Each gearmotor of a small rover drives an axle that runs in bearings in the box wall. This part joins motor to wall and lines the two up. Datum: the gearbox's face on the shaft's axis, z toward the wall.

- Gearbox: 37 mm across, its middle 7 mm off the shaft. Nose round the shaft: 12 mm across, 6 high.
- Gearbox threads: M3, at radius 15.5 about its middle, every 60 degrees from the line through the shaft. Screws may enter 3 mm at most.
- Wall face: z 8.5. M3 x 30 screws come through 23 mm of wall, at radius 14.5, ±30 and ±90 degrees from the same line, counted from its end away from the shaft.
- Bearing: 22 mm across, from z 6.5 into the wall. This part must keep it in, touching only its outer ring.
- Motor torque: 1.2 N m peak.
- Dry, inside the box.
- 600 per year, four per rover.

Alignment is the whole job, so both locating bores come from one set-up: 12 mm for the gearbox's nose and 22 mm for the bearing. The part is milled from 6061-T6 and tumbled.

The 22 mm bore starts at the wall face and is 2.1 mm deep. It holds 2 mm of the bearing and leaves 0.1 mm of end float. A 19 mm relief in its floor keeps the bearing's inner ring and seal free.

Four M3 × 6 screws hold the gearbox. Their heads sit in notches that leave 3.3 mm of metal, so they enter by 2.7 mm, under the 3 mm limit. The notches are open at the side and easy to mill.

Between them, four tapped holes take the wall screws, which enter by 7 mm. All joints clamp metal on metal. The outline follows the gearbox and runs at 13.5 mm radius round the bearing, which leaves 2.5 mm of metal there. The two notches nearest the shaft cut 0.8 mm into the 22 mm bore and open it over 3.7 mm on either side; the long arcs between these gaps still centre the bearing.

The part in build123d (millimetres):

```python
"""Centring ring. z = 0 is the gearbox's face."""

import math
from build123d import *

GEARBOX_D = 37
MOTOR_OFF = 7
PILOT_D = 12
MOTOR_RING = 31
GEARBOX_ANGLES = (-120, -60, 60, 120, 0, 180)  # of its threads, from y
RING_T = 8.5
RING_L = 6.4
RING_RELIEF = (19, 0.5)
GEARBOX_SCREWS, GEARBOX_GRIP, NOTCH_W = GEARBOX_ANGLES[:4], 3.3, 6.4  # their heads lie in open notches
MOTOR_HOLE_D, MOTOR_HOLE_R, MOTOR_HOLE_ANGLES = 3.3, 14.5, (-90, -30, 30, 90)  # about the gearbox's middle, between its own screws
MOTOR_SCREW_D = 3
BEARING_D = 22
BOSS_R = 13.5
LEAD_IN = 0.4
DOWN = (Align.CENTER, Align.CENTER, Align.MAX)


def on_gearbox(radius, angle):
    """A point about the gearbox's middle, with the shaft at the origin."""
    return radius * math.sin(math.radians(angle)), MOTOR_OFF + radius * math.cos(math.radians(angle))


GEARBOX_HOLES, RING_HOLES = ([on_gearbox(MOTOR_RING / 2, angle) for angle in angles] for angles in (GEARBOX_ANGLES, GEARBOX_SCREWS))
MOTOR_HOLES = [on_gearbox(MOTOR_HOLE_R, angle) for angle in MOTOR_HOLE_ANGLES]
BOSS_SLANT = math.asin((GEARBOX_D / 2 - BOSS_R) / MOTOR_OFF)  # of the straight flanks between the round of the axle and that of the gearbox
BOSS_CORNERS = [(s * r * math.cos(BOSS_SLANT), y - r * math.sin(BOSS_SLANT)) for s, r, y in
                ((1, BOSS_R, 0), (1, GEARBOX_D / 2, MOTOR_OFF), (-1, GEARBOX_D / 2, MOTOR_OFF), (-1, BOSS_R, 0))]


def boss_outline():
    """The ring's outline: round the bearing, along two straight flanks, and round the gearbox."""
    with BuildSketch(mode=Mode.PRIVATE) as outline:
        with BuildLine():
            Line(*BOSS_CORNERS[:2])
            ThreePointArc(BOSS_CORNERS[1], (0, MOTOR_OFF + GEARBOX_D / 2), BOSS_CORNERS[2])
            Line(*BOSS_CORNERS[2:])
            ThreePointArc(BOSS_CORNERS[3], (0, -BOSS_R), BOSS_CORNERS[0])
        make_face()
    return outline.sketch


with BuildPart() as ring:
    extrude(boss_outline(), amount=RING_T, dir=(0, 0, 1))
    with Locations(Rot(180, 0, 0)):
        CounterSinkHole(PILOT_D / 2, PILOT_D / 2 + LEAD_IN, RING_L, 90)
    with Locations((0, 0, RING_T)):
        Hole(BEARING_D / 2, RING_T - RING_L)
        Cone(BEARING_D / 2, BEARING_D / 2 + LEAD_IN, LEAD_IN, align=DOWN, mode=Mode.SUBTRACT)
    with Locations((0, 0, RING_L)):
        Hole(RING_RELIEF[0] / 2, RING_RELIEF[1])  # it touches the outer ring only
    with BuildSketch(Plane.XY.offset(GEARBOX_GRIP)):
        for angle in GEARBOX_SCREWS:
            SlotCenterPoint(on_gearbox(GEARBOX_D / 2, angle), on_gearbox(MOTOR_RING / 2, angle), NOTCH_W)
    extrude(amount=RING_T, mode=Mode.SUBTRACT)
    with Locations(RING_HOLES):
        Hole(MOTOR_HOLE_D / 2)
    with Locations(MOTOR_HOLES):
        Hole(MOTOR_SCREW_D / 2)  # tapped right through

result = ring.part
```
